This is the middle section of a servo body. It surrounds the motor and control board and carries away the motor's heat, 1.3 W lasting, in air up to 55 °C.
- Outline 40.5 x 20.2 mm, 15.5 mm between the two plastic sections that clamp it. Datum: middle of the outline, z = 0 at the lower end.
- Lips on both neighbours, 0.8 mm thick, enter 1.2 mm; their outer faces lie 1.28 mm inside the outline. They stand at both ends, at y ±4.2 to ±6; the upper neighbour has one more along each side, at x -10.5 to -3.5.
- Motor: 17 mm can at x 10.35, full height.
- Board: x -18.85 to 0.2, 17.4 mm wide, top at z 4.8, pushed up from below. It rests on four posts of the lower neighbour, 1.2 mm wide, which stand along the sides at x -12.5 and -1.6, 1.28 to 2.28 mm inside the outline, and reach z 3.8. It must be stopped from rising. Its two corners at -x are cut back to x -15.25 beyond y ±6.1.
- A sensor at x -10.1 hangs 6 mm down from the top, within 6.2 mm of its axis, except for two ears that reach x ±5.1 and y ±7.6 from it.
- Four 2 mm screws at ±17.85, ±7.7 pass through, 130 N each.
- Soft grommet neck, 5.9 x 3.3 mm, in the -x wall, centred at z -0.8.
- 100,000 a year.

Heat decides the material: aluminium 6063, which also extrudes well. Nearly every feature runs the full height, so the section comes straight from the die, and 100,000 pieces a year pay for a die of its own. Pieces are sawn, faced at both ends, milled and anodised.

The motor sits in a round seat of 17.3 mm. The 0.15 mm gap lets the can slide in and is thin enough to fill with heat paste. That leaves 1.45 mm of metal at the sides and 1.2 mm at the end. A 1.25 mm curved wall separates motor and board, so heat enters from that side too.

Outer walls are 1.2 mm, which suits the lips with 0.08 mm of play. The screw channels are 2.4 mm wide.

Four small ledges, 1.2 mm wide and 1 mm proud, stop the board. They are extruded full length and milled away up to z 5.05, which leaves the board 0.25 mm of play. A notch 5.6 mm wide and 0.7 mm high squeezes the grommet's neck.

CAD program (build123d, mm):

```python
"""Middle case. z = 0 lies 6.2 mm below its lower end, so heights here are 6.2 more than in the brief."""

from collections import namedtuple
from build123d import *

LENGTH, WIDTH, CORNER = 40.5, 20.2, 0.5
BASE_TOP = 6.2
CASE_TOP = 21.7
WALL = 1.2
SCREW_INSET = 2.4
SCREW_X, SCREW_Y = LENGTH / 2 - SCREW_INSET, WIDTH / 2 - SCREW_INSET
Gear = namedtuple("Gear", "module teeth shift backlash pressure_angle", defaults=(20,))
SHIFT, PINION_LASH, WHEEL_LASH = 0.3, 0.01, 0.05  # the servo's gears serve here only to place the motor
OUTPUT_PRESSURE_ANGLE = 25
MOTOR_PINION, WHEEL_1 = Gear(0.3, 10, SHIFT, PINION_LASH), Gear(0.3, 53, -SHIFT, WHEEL_LASH)
PINION_3, OUTPUT_WHEEL = Gear(0.4, 13, SHIFT, PINION_LASH, OUTPUT_PRESSURE_ANGLE), Gear(0.4, 42, -SHIFT, WHEEL_LASH, OUTPUT_PRESSURE_ANGLE)


def centres(pinion, wheel):
    return pinion.module * (pinion.teeth + wheel.teeth) / 2


OUTPUT_X = -10.1
CENTRE_X = OUTPUT_X + centres(PINION_3, OUTPUT_WHEEL)  # gears 1 and 3
MOTOR_X = CENTRE_X + centres(MOTOR_PINION, WHEEL_1)
MOTOR_D = 17
SEAT_GAP, SEAT_WALL, PROFILE_R = 0.15, 1.25, 0.4  # the motor's round seat; the heat paste that fills the gap is left out
LOBE_Y = 6.3  # tip of the rib beside each screw channel at the board's end
LEDGE_XS, LEDGE_T, LEDGE_H = (-12.5, -1.6), 1.2, 1  # ribs that hold the board down
LEAD_Z, NECK_W, NECK_H = 5.4, 5.6, 3
BOARD_Z = 10
BOARD_T = 1
BOARD_PLAY = 0.25
SIDES = (1, -1)


def level(z):
    return Plane.XY.offset(z)


def case_outline(z, inset=0):
    with BuildSketch(level(z)) as sketch:
        RectangleRounded(LENGTH - 2 * inset, WIDTH - 2 * inset, CORNER)
    return sketch.sketch


def case_profile(ledges=True):
    """The extrusion: a room for the board, the motor's round seat, and a screw channel in each corner."""
    inner_l, inner_w, channel = LENGTH - 2 * WALL, WIDTH - 2 * WALL, 2 * (SCREW_INSET - WALL)
    seat_r = MOTOR_D / 2 + SEAT_GAP
    with BuildSketch(mode=Mode.PRIVATE) as board_room:
        RectangleRounded(inner_l, inner_w, channel / 2)
        with Locations((MOTOR_X, 0)):
            Circle(seat_r + SEAT_WALL, mode=Mode.SUBTRACT)
        with Locations((MOTOR_X - seat_r + SEAT_WALL + 0.4, 0)):
            Rectangle(LENGTH, WIDTH, align=(Align.MIN, Align.CENTER), mode=Mode.SUBTRACT)
        for side in SIDES:
            with Locations((-SCREW_X + channel / 2 + WALL / 2, side * inner_w / 2)):
                SlotOverall(inner_w - 2 * LOBE_Y, WALL, rotation=90, mode=Mode.SUBTRACT)
        fillet(board_room.vertices().filter_by_position(Axis.X, MOTOR_X - seat_r + 1, MOTOR_X), PROFILE_R)
        if ledges:
            with Locations(*[(x, side * inner_w / 2) for x in LEDGE_XS for side in SIDES]):
                RectangleRounded(LEDGE_T, 2 * LEDGE_H, PROFILE_R, mode=Mode.SUBTRACT)
    with BuildSketch(mode=Mode.PRIVATE) as motor_room:
        with Locations((MOTOR_X, 0)):
            Circle(seat_r)
        with Locations((SCREW_X, 0)):
            SlotOverall(inner_w, channel, rotation=90)
        fillet(motor_room.vertices().filter_by_position(Axis.Y, -SCREW_Y + 1, SCREW_Y - 1).filter_by_position(Axis.X, MOTOR_X, SCREW_X), PROFILE_R)
    with BuildSketch() as profile:
        add(case_outline(0))
        add([board_room.sketch, motor_room.sketch], mode=Mode.SUBTRACT)
    return profile.sketch


LEDGE_Z = BOARD_Z + BOARD_T + BOARD_PLAY

with BuildPart() as case:
    extrude(level(BASE_TOP) * case_profile(ledges=False), LEDGE_Z - BASE_TOP)  # the ledges are milled away up to the board
    extrude(level(LEDGE_Z) * case_profile(), CASE_TOP - LEDGE_Z)
    with Locations((-LENGTH / 2, 0, LEAD_Z)):
        Box(3 * WALL, NECK_W, NECK_H, mode=Mode.SUBTRACT)  # upper part of the grommet's notch

result = case.part
```
